We need the rear part of a walking robot's foot, two a year. Take the point below the ankle as datum. A bracket with a flat foot stands on top: it has four 3 mm dowels at 4 mm sideways and 13.5 mm fore and aft, four M3 screws at 8 and 8 mm, and two more M3 screws 14.5 mm to one side, 16 mm fore and aft. On the other side, at the same distances, two screw heads 5.7 mm wide and 1.65 mm high stick out below it. In front, a hinge 55 mm long has its pin 50 mm ahead and two M3 screws 9 mm either side, 40 mm ahead. It carries a toe plate, also 3 mm thick, which butts against our front edge below the pin when it lies flat. The toe plate's two wings reach back beside us to 34 mm ahead, and begin 29 mm either side of the middle. The heel may land with the whole 45 N on its rear edge, up to 75 mm back, and the foot may be 110 mm wide. A thin rubber pad goes under the heel.

A flat plate does all of this, so I cut it by laser from 3 mm 6061-T6 and tap it in a jig. Three millimetres gives the M3 screws six turns of thread and swallows the bracket's screw heads in two 7 mm holes.

Width is needed only where the foot lands. A spine 56 mm wide, just over the hinge's 55, runs back to a heel bar 100 mm wide and 26 mm long that ends 70 mm behind the ankle.

Two windows save weight. The rear one is only 18 mm wide, which leaves rails of 19 mm beside it. With 45 N on the pad's edge, 68 mm back, the worst section near the window's front end sees about 25 MPa. A landing on one corner loads the rails unevenly; I estimate 88 MPa, still to be tested.

The dowel holes are 2.99 mm, so that the dowels stay pressed in the plate. A laser can't hold such a fit, so I leave these four holes out of the cut, and drill them 2.8 mm and ream them in the jig.

The part in CadQuery (millimetres):

```python
"""Sole. A narrow spine with a heel bar; the wide holes clear the heads of the bracket's screws.
The origin lies below the ankle, at half the plate's thickness, and +Y points to the heel."""

import cadquery as cq

M3 = 3
PRESS = 0.01
DOWEL = 3
PLATE = 3
CRADLE = 6
EAR_T = 2.5
HORN_FACE = 18
RING_X = 54
YOKE_SCREW, YOKE_DOWEL = (8, 8), (4, 13.5)  # sideways, fore and aft; four of each
YOKE_EAR_X = RING_X / 2 - HORN_FACE
CRADLE_X = YOKE_EAR_X + EAR_T + CRADLE / 2
CRADLE_PITCH = 32
FOOT_W, SPINE_W, HEEL, HEEL_BAR = 100, 56, 70, 26
TOE_HINGE = -50
HINGE_SCREWS = (9, 10)  # from the middle, from the pin
SOLE_WINDOWS = [(46, 18, 30), (-28, 24, 12)]  # behind the ankle, width, length; the rails beside them bear a hard step on the heel's corner


def symmetric(half):
    """The corners of an outline, from those of its half on the +u side."""
    return half + [(-u, v) for u, v in reversed(half)]


def yoke_holes(at):
    return [(i * at[0], j * at[1]) for i in (-1, 1) for j in (-1, 1)]


def cradle_screws(side):
    return [(side * CRADLE_X, k * CRADLE_PITCH / 2) for k in (-1, 1)]


spine, heel = SPINE_W / 2, FOOT_W / 2
bar = HEEL - HEEL_BAR
inner_corners = cq.selectors.BoxSelector((-spine - 1, bar - 1, -PLATE), (spine + 1, bar + 1, PLATE))

part = (
    cq.Workplane("XY")
    .polyline(symmetric([(spine, TOE_HINGE), (spine, bar), (heel, bar), (heel, HEEL)]))
    .close()
    .extrude(PLATE / 2, both=True)
    .edges(inner_corners)
    .fillet(5)
    .edges("|Z and (<X or >X)")
    .fillet(2)
    .edges("|Z and <Y")
    .fillet(1.5)
)

for y, width, length in SOLE_WINDOWS:
    window = cq.Workplane("XY").box(width, length, PLATE).edges("|Z").fillet(min(width, length) / 2 - 1)
    part = part.cut(window.translate((0, y, 0)))

hinge_screws = [(k * HINGE_SCREWS[0], TOE_HINGE + HINGE_SCREWS[1]) for k in (-1, 1)]
result = (
    part.faces(">Z")
    .workplane(origin=(0, 0, 0))
    .pushPoints(cradle_screws(-1))
    .hole(7)
    .pushPoints(yoke_holes(YOKE_DOWEL))
    .hole(DOWEL - PRESS)
    .pushPoints(yoke_holes(YOKE_SCREW) + cradle_screws(1) + hinge_screws)
    .hole(M3)
)
```
